- A flat aluminium tube in a wearable frame ends in a wet space. This part closes the tube round the cable that leaves it.
- Tube: 22 × 12 outside with corners of 4; bore 19 × 9 with corners of 2.5. The bore is plain for the first 3 mm.
- A metal filler starts 2.5 mm inside the tube's end.
- Cable: round, 4 mm, 5 mm off the tube's middle along its wide side.
- Parts beside the tube slide past its outside, so nothing may stand out beyond the 22 × 12 outline.
- Splashes and jets, -10 to 45 °C; no mechanical load beyond small movements of the cable.
- Must come out again for repair.
- Two per product, 3,000 a year.

The part has 2.5 mm of depth in which to seal on both the tube and the cable, so it has to be soft and oversize. Moulded silicone stays soft at -10 °C.

The plug measures 19.6 × 9.6 at its root, 0.3 larger than the bore on each side. It narrows by 4 degrees a side to about 19.3 × 9.3 at the tip, which helps it start. It is 2.5 mm long and so ends at the filler.

The cable hole is 4 mm, the size of the cable. The bore squeezes the plug inward, and that closes the hole on the cable without a separate lip.

A flange of 21 × 11 × 1 rests on the tube's end and stops the plug from going in too far. It stays 0.5 inside the tube's outline all round. It also gives an edge to pull when the bung has to come out.

CAD program (CadQuery, mm):

```python
"""Bar bung."""

import cadquery as cq

BAR_H, BAR_T, BAR_WALL, BAR_CORNER = 22, 12, 1.5, 4
HARNESS_D, HARNESS_DROP, BUNG_LENGTH, BUNG_FLANGE = 4, 5, 2.5, 1


def oblong(w, h, r):
    return cq.Sketch().rect(w, h).vertices().fillet(r)


def make_bar_bung():
    """It shuts the tube's end round the cable, against water from the wet space outside"""
    inset = BAR_WALL - 0.3
    flange = (
        cq.Workplane("XY")
        .placeSketch(oblong(BAR_H - 1, BAR_T - 1, BAR_CORNER - 0.5))
        .extrude(-BUNG_FLANGE)
    )
    plug = (
        cq.Workplane("XY")
        .placeSketch(oblong(BAR_H - 2 * inset, BAR_T - 2 * inset, BAR_CORNER - inset))
        .extrude(BUNG_LENGTH, taper=4)
    )
    return (
        flange.union(plug)
        .faces(">Z")
        .workplane(origin=(-HARNESS_DROP, 0, 0))
        .hole(HARNESS_D)
    )


result = make_bar_bung()
```
